A drone of 10.5 kg lands on two of these, one under each leg. The datum is the middle of the skid's length, on its axis.

An aluminium leg foot, 28.575 mm across, is welded on top at the datum; its saddle will be cut to your outside. After welding, a liner 100 mm long, turned to your bore, is bonded in under the leg and about doubles the section there. End caps will also be made to fit.

The skid must touch the ground at least 225 mm fore and aft of the leg, and stay under 600 mm long. In the worst landing it lies on its two ends while the leg presses down with 704 N. Metal beside the weld may see 96 MPa, elsewhere 240. Grass, stones and water. 200 a year, two per aircraft.

Supported at its ends, a 500 mm skid bends in the middle with 352 N x 250 mm = 88 N m. A round tube suits this, as it bends equally well any way and slides over stones.

I take 6061-T6 tube, 28.575 mm across like the leg's foot, with a 0.9 mm wall. Its section modulus is 525 mm³. Alone, it would see 168 MPa at the weld, far over the limit; with the liner this falls to about 91 MPa, the vent hole taken off. At the liner's end, 200 mm from the support, 70 N m gives 134 MPa in metal that keeps its temper. A thicker wall all along would carry weight where nothing needs it: the tube weighs about 106 g.

It is sawn to length and drilled once, 4 mm through the upper wall at the middle. The hole vents the weld into the leg. Paint follows welding.

The part in FreeCAD (millimetres):

```python
"""Skid, drawn along z; the leg is on its +y side."""

import FreeCAD as App
import Part
from FreeCAD import Vector

TUBE_OD, TUBE_WALL = 28.575, 0.9
SKID_L = 500
VENT_D = 4


def tube(outside, wall, length):
    base = Vector(0, 0, -length / 2)
    outer = Part.makeCylinder(outside / 2, length, base)
    inner = Part.makeCylinder(outside / 2 - wall, length, base)
    return outer.cut(inner)


skid = tube(TUBE_OD, TUBE_WALL, SKID_L)
vent = Part.makeCylinder(VENT_D / 2, TUBE_OD, Vector(0, 0, 0), Vector(0, 1, 0))
skid = skid.cut(vent)  # vents the weld into the leg

result = skid
Part.show(result)
```
